A servo motor's holding brake needs friction faces on both sides of its aluminium disc, which is 106 mm across and 4.76 thick, with eight 7 mm through holes on a 92 mm circle. Springs press it with 920 N between two ground steel plates that offer a common face from 74 to 130 mm diameter and stand 9.00 mm apart when the brake is open, where 0.32 mm of total clearance is wanted; guide sleeves round it leave a clear circle of 112 mm. It must hold at least 24 Nm, survive emergency stops from 4,500 rpm, and is needed 2,500 times a year.

Clearance sets the thickness: 9.00 − 0.32 = 8.68 mm over both faces, so 1.96 mm on each side of the disc. I make the ring 80 to 110 mm, which stays on the plates and 1 mm clear of the sleeves. At a mean radius of 47.5 mm and friction 0.35 it holds 2 × 0.35 × 920 × 0.0475 = 31 Nm. The pressure is only 0.2 MPa.

A phenolic friction compound doesn't melt in an emergency stop. It is pressed and cured directly round the disc as one piece: the two faces join through the eight holes and over the rim, 2 mm thick there. At 31 Nm the plugs in the holes see about 1 MPa of shear at each face, so no glue line or rivet has to carry the torque.

The edges draft 2 degrees each way from the disc for the mould. Both faces are machined afterwards, since moulding alone wouldn't hold the clearance.

CAD program (CadQuery, mm):

```python
"""Brake lining."""

import math
import cadquery as cq


def polar(r, angle):
    return r * math.cos(math.radians(angle)), r * math.sin(math.radians(angle))


def circle_of(r, count, start=0):
    return [polar(r, start + 360 * k / count) for k in range(count)]


def lean(height, angle):
    return abs(height) * math.tan(math.radians(angle))


RING_AT = 444
MAGNET_AT = 465
CORE_DRAFT = 2
RING_L = MAGNET_AT - RING_AT
COUNTER_T = 4.5
ARMATURE_T = 7.5
BRAKE_GAP = 0.32  # +-0.06: the lining, and the housing ring whose length RING_L sets the plates apart, are each faced on both sides to +-0.02, and the two plates are ground to +-0.01
LINED_T = RING_L - COUNTER_T - ARMATURE_T - BRAKE_GAP
DISC_D, DISC_T, LINING_D, LINING_BORE, DISC_HOLES, DISC_HOLE_D = 106, 4.76, 110, 80, circle_of(46, 8), 7  # the lining is moulded round the disc's rim and through its holes
LINING_T = (LINED_T - DISC_T) / 2

stock = 0

half = LINED_T / 2 + stock
r0, r1 = LINING_BORE / 2 + lean(LINING_T + stock, CORE_DRAFT), LINING_D / 2 - lean(half, CORE_DRAFT)

disc = (
    cq.Workplane("XY")
    .circle(DISC_D / 2)
    .pushPoints(DISC_HOLES)
    .circle(DISC_HOLE_D / 2)
    .extrude(DISC_T)
)

result = (
    cq.Workplane("XZ")
    .polyline([
        (LINING_BORE / 2, 0),
        (r0, DISC_T / 2 - half),
        (r1, DISC_T / 2 - half),
        (LINING_D / 2, DISC_T / 2),
        (r1, DISC_T / 2 + half),
        (r0, DISC_T / 2 + half),
        (LINING_BORE / 2, DISC_T),
    ])
    .close()
    .revolve(360, (0, 0, 0), (0, 1, 0))
    .cut(disc)
)
```
